The curved doors of a delivery robot hang from their heads. Two shoes under each door guide its foot and keep it from swinging in or out. Datum: the shoe's centre on the deck, x outward, in mm.

- Door foot: 3 thick, 17.5 above the deck, from x = −0.5 to 2.5, leaning inward by 5 degrees. It runs past along y on a radius of 213 or 194.5, and leaves and enters the shoe.
- Deck: M3 threads at (−4, ±13).
- At one of the four places a 5 mm lock bolt rises through the centre.
- Load: 50 N in or out, from a hand on the door.
- The nearest cover's inside stands 5.7 outboard.
- Food is carried above, so no grease.
- Number: 2,400 a year.

Sliding contact without grease points to acetal, and 2,400 a year pays for a small mould. The shoe is a block 10 × 16 mm and 23.5 mm high, with a slot for the door in its top and two ears for the screws.

The slot is 4.5 mm wide and starts 15 mm up, 2.5 mm under the door's foot. Its lips are 8.5 mm high, so they overlap the door by 6 mm. With the door's lean, about 0.5 mm of play is left on each side. Both ends of the slot flare by 0.7 mm a side over 4 mm, so that the door's edge finds its way in.

The inner lip is loaded hardest, as the leaning door touches its top, 8.5 mm up. Beside the bolt's hole 11 mm of lip remains, at least 2.6 mm thick, which sees 425 Nmm / 12.4 mm³ = 34 MPa. Sharp bottom corners in the slot would at least double this at the lip's root, to 68 MPa, where acetal yields at about 65. Both corners therefore have a 0.8 mm radius, which keeps the peak to about 1.4 × 34 = 48 MPa and ends 1.7 mm under the door's foot. The flares start in soft bends, so that this radius runs through to both ends. The block is cored from below to 2 mm walls, which avoids sink marks. A hole through its roof passes the bolt.

CAD program (build123d, mm):

```python
"""Door shoe. The leaf's foot runs between its lips, which open out at both ends; the lower lock's bolt rises through its roof."""

from math import radians, tan
from build123d import *

THIN_WALL = 2.5
RIB_T = 2
ROOT_R = 0.8  # along the slot's bottom corners, where the lips are loaded hardest
LEAST_DRAFT = 0.6
DRAFT = 1
SILL_H = 15  # height of the slot's floor above the deck
SHOE, SHOE_LIP, SHOE_SLOT, SHOE_LEAD_IN, SHOE_EARS = (10, 16, 1), 8.5, (-1.5, 3), (0.7, 4), (-4, 26, 7)  # ears: x, pitch, width
BOLT_D = 5
CLEAR = {3: 3.4, 4: 4.5, 5: 5.5, 6: 6.6}
ON = (Align.CENTER, Align.CENTER, Align.MIN)
CUT = Mode.SUBTRACT


def around(azimuth, radius=0, z=0):
    """A place on a circle about the body's axis, its x pointing outward."""
    return Rot(0, 0, azimuth) * Pos(radius, 0, z)


def pair(pitch):
    return [Pos(0, pitch / 2), Pos(0, -pitch / 2)]


def drafted(outline, height, angle=DRAFT):
    """The outline drawn out along its normal, narrowing by the angle on its way."""
    plane = Plane(outline.faces()[0])
    with BuildPart() as body:
        extrude(outline, amount=height)
        draft(body.faces().filter_by(plane, reverse=True), plane, angle if height > 0 else -angle)
    return body.part


def slab(size, height, angle=DRAFT):
    """A drafted block with round corners, standing on z = 0 or hanging from it."""
    with BuildSketch() as outline:
        RectangleRounded(*size)
    return drafted(outline.sketch, height, angle)


def frustum(radius, low, high, angle=DRAFT):
    """A round body that has the radius at its low end and narrows upward by the angle."""
    with BuildPart() as body, Locations(around(180, 0, low)):
        Cone(radius, radius - (high - low) * tan(radians(angle)), high - low, align=ON)
    return body.part


(length, width, _), (inner, outer), (flare, run), (x, pitch, ear) = SHOE, SHOE_SLOT, SHOE_LEAD_IN, SHOE_EARS
side = [(flare, -width / 2), (0, run - width / 2), (0, width / 2 - run), (flare, width / 2)]
with BuildSketch(Plane.XY.offset(SILL_H)) as slot:
    Polygon(*[(outer + out, y) for out, y in side], *[(inner - out, -y) for out, y in side], align=None)
    fillet(slot.vertices().filter_by(lambda corner: abs(corner.Y) < width / 2 - 1), run)  # soft bends, for the root radius to run through
with BuildPart() as room:
    add(drafted(slot.sketch, SHOE_LIP, -LEAST_DRAFT))
    fillet(room.faces().sort_by(Axis.Z)[0].edges().filter_by(Axis.X, reverse=True), ROOT_R)  # all but the open ends
with BuildPart() as shoe:
    with BuildSketch(), Locations((x, 0)):
        SlotCenterToCenter(pitch, ear, rotation=90)
        with Locations(pair(pitch)):
            Circle(CLEAR[3] / 2, mode=CUT)
    extrude(amount=THIN_WALL)
    add(slab(SHOE, SILL_H + SHOE_LIP, LEAST_DRAFT))
    add(slab((length - 2 * RIB_T, width - 2 * RIB_T, 1), SILL_H - THIN_WALL, LEAST_DRAFT), mode=CUT)
    add(room.part, mode=CUT)
    add(frustum(BOLT_D / 2 + 0.2, SILL_H - THIN_WALL, SILL_H + SHOE_LIP, -LEAST_DRAFT), mode=CUT)

result = shoe.part
```
